Design the large wheel of the first belt stage in a robot's tool-rotation drive: a 9 mm wide 3GT belt from a flanged 18-tooth pulley, geared down about 3.55:1, with 2 N m at peak and 1,200 rpm. It sits on the lower end of an 8 mm shaft, which ends 0.2 mm below the belt's middle. A 2 x 2 mm key stands 0.8 proud of the shaft and runs for 7.6 mm inside this wheel; an M3 screw with a 12 mm washer holds it from below against a pinion whose face is 9 mm above the belt's middle. The casting's floor lies 9 mm below that middle. One goes into each of 1,000 robots a year, in a dry housing.

From 18 teeth, 64 give 3.56:1 and a tip diameter of 60.4. I turn the wheel from 6061 3GT bar, ream its bore true to the teeth, broach the keyway and anodise it. The small pulley has the flanges, so this one has a plain face, 11 wide for the 9 mm belt.

A hub of Ø20 rises to the pinion's face at 9, so screw and washer clamp both together on the shaft. From below, a recess of Ø20, 5 deep, takes washer and screw head inside the rim. Its floor lies 0.3 beyond the shaft's end, so the washer presses on the wheel and not on the shaft.

The key is the narrow point. At 4.4 mm radius 2 N m are about 460 N, on 0.8 x 6.6 mm of straight flank: roughly 90 MPa, which 6061-T6 bears with a wide margin.

The model, in FreeCAD:

```python
"""Counter pulley."""

import math
import FreeCAD as App
import Part
from FreeCAD import Vector


def sin(angle):
    return math.sin(math.radians(angle))


def cos(angle):
    return math.cos(math.radians(angle))


def pitch_diameter(belt, teeth):
    return teeth * belt["pitch"] / math.pi


def tip_diameter(belt, teeth):
    return pitch_diameter(belt, teeth) - belt["under"]


LEAD_IN = 0.5
FRAME_40 = dict(shaft=8)
COUNTER_KEY = (2, 20, 1.2)
GT3 = dict(pitch=3, under=0.76, face=11, groove=(1.14, 0.85, 12, 0.25))
ROLL_TEETH = (18, 64)
ROLL_BELT_Z = 238.5
SPLINE_BELT_Z = 254.5
FLANGE_THICK = 1.5
COUNTER_HUB, COUNTER_RECESS = 20, 20


def chamfered(corners):
    """Corners (diameter, z) or (diameter, z, chamfer) as points (radius, 0, z)."""
    points = []
    for k, corner in enumerate(corners):
        here = Vector(corner[0] / 2, 0, corner[1])
        if len(corner) == 2:
            points.append(here)
        else:
            for c in (corners[k - 1], corners[(k + 1) % len(corners)]):
                toward = (Vector(c[0] / 2, 0, c[1]) - here).normalize()
                points.append(here + toward * corner[2])
    return points


def half_section(corners):
    points = chamfered(corners)
    return Part.Face(Part.makePolygon(points + [points[0]]))


def toothed(belt, teeth):
    """A pulley's section, with the grooves of its belt's standard."""
    tip, (deep, root, lean, edge) = tip_diameter(belt, teeth) / 2, belt["groove"]
    along, across = Vector(cos(lean), sin(lean), 0), Vector(-sin(lean), cos(lean), 0)
    floor = Vector(tip - deep, 0, 0)
    foot = floor + Vector(root, 0, 0) + across * root
    crest = foot + along * (math.sqrt((tip - edge) ** 2 - (foot.dot(across) + edge) ** 2) - foot.dot(along))
    center = crest + across * edge
    outward = Vector(center).normalize()
    land = outward * tip
    bend = center + (outward - across).normalize() * edge

    def mirrored(p):
        return Vector(p.x, -p.y, 0)

    step = 360 / teeth
    next_land = App.Rotation(Vector(0, 0, 1), step).multVec(mirrored(land))
    pitch = [
        Part.Arc(mirrored(land), mirrored(bend), mirrored(crest)).toShape(),
        Part.LineSegment(mirrored(crest), mirrored(foot)).toShape(),
        Part.Arc(mirrored(foot), floor, foot).toShape(),
        Part.LineSegment(foot, crest).toShape(),
        Part.Arc(crest, bend, land).toShape(),
        Part.Arc(land, Vector(tip * cos(step / 2), tip * sin(step / 2), 0), next_land).toShape(),
    ]
    rim = [curve.rotated(Vector(0, 0, 0), Vector(0, 0, 1), k * step) for k in range(teeth) for curve in pitch]
    return Part.Face(Part.Wire(rim))


def from_pulley_bar(section, belt, teeth):
    """What is left of a toothed bar that is turned to this section inside its teeth."""
    rim = max(corner[0] for corner in section)
    turned = half_section([(d + 2 if d == rim else d, *rest) for d, *rest in section])
    turned = turned.revolve(Vector(0, 0, 0), Vector(0, 0, 1), 360)
    bar = toothed(belt, teeth).translated(Vector(0, 0, -belt["face"])).extrude(Vector(0, 0, 2 * belt["face"]))
    return bar.common(turned).removeSplitter()


SMALL_END = GT3["face"] / 2 + FLANGE_THICK
SMALL_BORE = FRAME_40["shaft"]  # of the motors' pulleys, the pinion and the counter pulley


def keyway_top(key):
    """How far from the axis a hub's keyway reaches."""
    return SMALL_BORE / 2 - key[2] + key[0] + 0.2


COUNTER_WEB = -0.5  # the face that the pulley's washer bears on
COUNTER_HUB_TOP, COUNTER_TIP = SPLINE_BELT_Z - SMALL_END - ROLL_BELT_Z, tip_diameter(GT3, ROLL_TEETH[1])
COUNTER_PULLEY = [(SMALL_BORE, COUNTER_WEB), (COUNTER_RECESS, COUNTER_WEB), (COUNTER_RECESS, -GT3["face"] / 2, LEAD_IN), (COUNTER_TIP, -GT3["face"] / 2),
                  (COUNTER_TIP, GT3["face"] / 2), (COUNTER_HUB, GT3["face"] / 2), (COUNTER_HUB, COUNTER_HUB_TOP, LEAD_IN), (SMALL_BORE, COUNTER_HUB_TOP, LEAD_IN)]

pulley = from_pulley_bar(COUNTER_PULLEY, GT3, ROLL_TEETH[1])
keyway = Part.makeBox(keyway_top(COUNTER_KEY), COUNTER_KEY[0], 3 * COUNTER_HUB_TOP,
                      Vector(0, -COUNTER_KEY[0] / 2, -1.5 * COUNTER_HUB_TOP))

result = pulley.cut(keyway).removeSplitter()
Part.show(result)
```
